One side of the tilting bracket on a hand-operated slab lifter. Places are (y, z) from the tilt axis with the suction plate flat; y runs backward, z up.

- Tilt pin: a sleeve with a 19.04 mm nose, pressed in at (0, 0).
- Hub: a steel block from y -68 to 32 and z -25.4 to 25.4, joined to the inner face.
- Air block: 38.1 square, centred at (-208, 0), also joined there. A gauge 44 across stands on the middle of its top and reaches up to z 69.
- Hand grip: a 21.3 mm tube through (-256, 5).
- End stop: a 12.7 mm peg, fixed to the frame at (0, 70). As the bracket tilts, its back end rises, and this part must meet the peg at 90.5 degrees.
- Room: 6.85 between the hub's side and the neighbouring bearing. Turning nuts pass 34 below the axis and, within 83 of it, turning bolt heads pass 27.6 below.
- Load: up to 7 kN on the pin, when a 4.17 kN slab hangs 100 off to one side, and 417 N m on the peg if a slab is pushed past upright with the catch left out.

60 a year, outdoors.

Everything lies in one plane, so a laser-cut plate does the job. S355 of 6.35 leaves 0.5 running play beside the bearing.

The outline joins the neighbours by the shortest way: a deep middle over the hub, a lower edge level with the hub's underside, and a nose round the grip. Beside the gauge the nose rises to 75, 6 above the gauge's top, and so screens it from knocks on this side. The grip hole is 21.6, so the tube slides in and can be welded.

The tail behind the axis is the stop. Its top edge lies 6.96 below the axis: the peg's radius of 6.35 plus 0.61 for the extra half degree. If all 417 N m lands there, the peg pushes with 6 kN. The tail is 18.4 high, and the peg acts 16 beyond its root, so it bends at about 270 MPa. That is below yield, and it happens only when the catch has been left out.

Welding to the hub moves the plate a little. The laser therefore leaves the tilt seat out, and it is bored to 19 once the bracket is welded.

The model, in FreeCAD:

```python
"""Right cheek. x and y here are the brief's y and z, from the tilt axis; the inner face lies at z = 0."""

import FreeCAD as App
import Part
from FreeCAD import Vector
from math import radians, sin, tan

MEDIUM = 6.35
HUB_H = 50.8
OVERRUN = 0.5  # degrees from each end catch to its stop, so that the plunger drops in before the stop is met
GRIP_D = 21.3
GRIP_AT = (-256, 5)
CHEEK_NOSE = [(-150, 27, 4), (-181, 75, 10), (-230, 75, 12), (-281, 2, 18), (-240, -33, 8), (-190, -HUB_H / 2, 40)]
PEG_D = 12.7
PEG_R = 70
TAIL_Z = -PEG_D / 2 - PEG_R * sin(radians(OVERRUN))
CHEEK_TAIL = [(84, -HUB_H / 2, 4), (84, TAIL_Z, 3), (54, TAIL_Z, 4), (36, 45, 12), (-30, 45, 12), (-48, 27, 14)]
TILT_SEAT_D = 19


def outline(corners):
    """A polygon; a third number rounds that corner."""
    points = [Vector(x, y, 0) for x, y, radius in corners]
    arcs = []
    for i, (x, y, radius) in enumerate(corners):
        corner = points[i]
        back = (points[i - 1] - corner).normalize()
        ahead = (points[(i + 1) % len(points)] - corner).normalize()
        half = back.getAngle(ahead) / 2
        setback = radius / tan(half)
        middle = corner + (back + ahead).normalize() * (radius / sin(half) - radius)
        arcs.append((corner + back * setback, middle, corner + ahead * setback))

    edges = []
    for i, arc in enumerate(arcs):
        edges.append(Part.LineSegment(arcs[i - 1][2], arc[0]).toShape())
        edges.append(Part.Arc(*arc).toShape())
    return Part.Face(Part.Wire(edges))


def holes(d, places):
    return [Part.makeCylinder(d / 2, MEDIUM + 2, Vector(x, y, -1)) for x, y in places]


cheek = outline([*CHEEK_NOSE, *CHEEK_TAIL]).extrude(Vector(0, 0, MEDIUM))
cheek = cheek.cut(holes(TILT_SEAT_D, [(0, 0)]))
cheek = cheek.cut(holes(GRIP_D + 0.3, [GRIP_AT]))

result = cheek
Part.show(result)
```
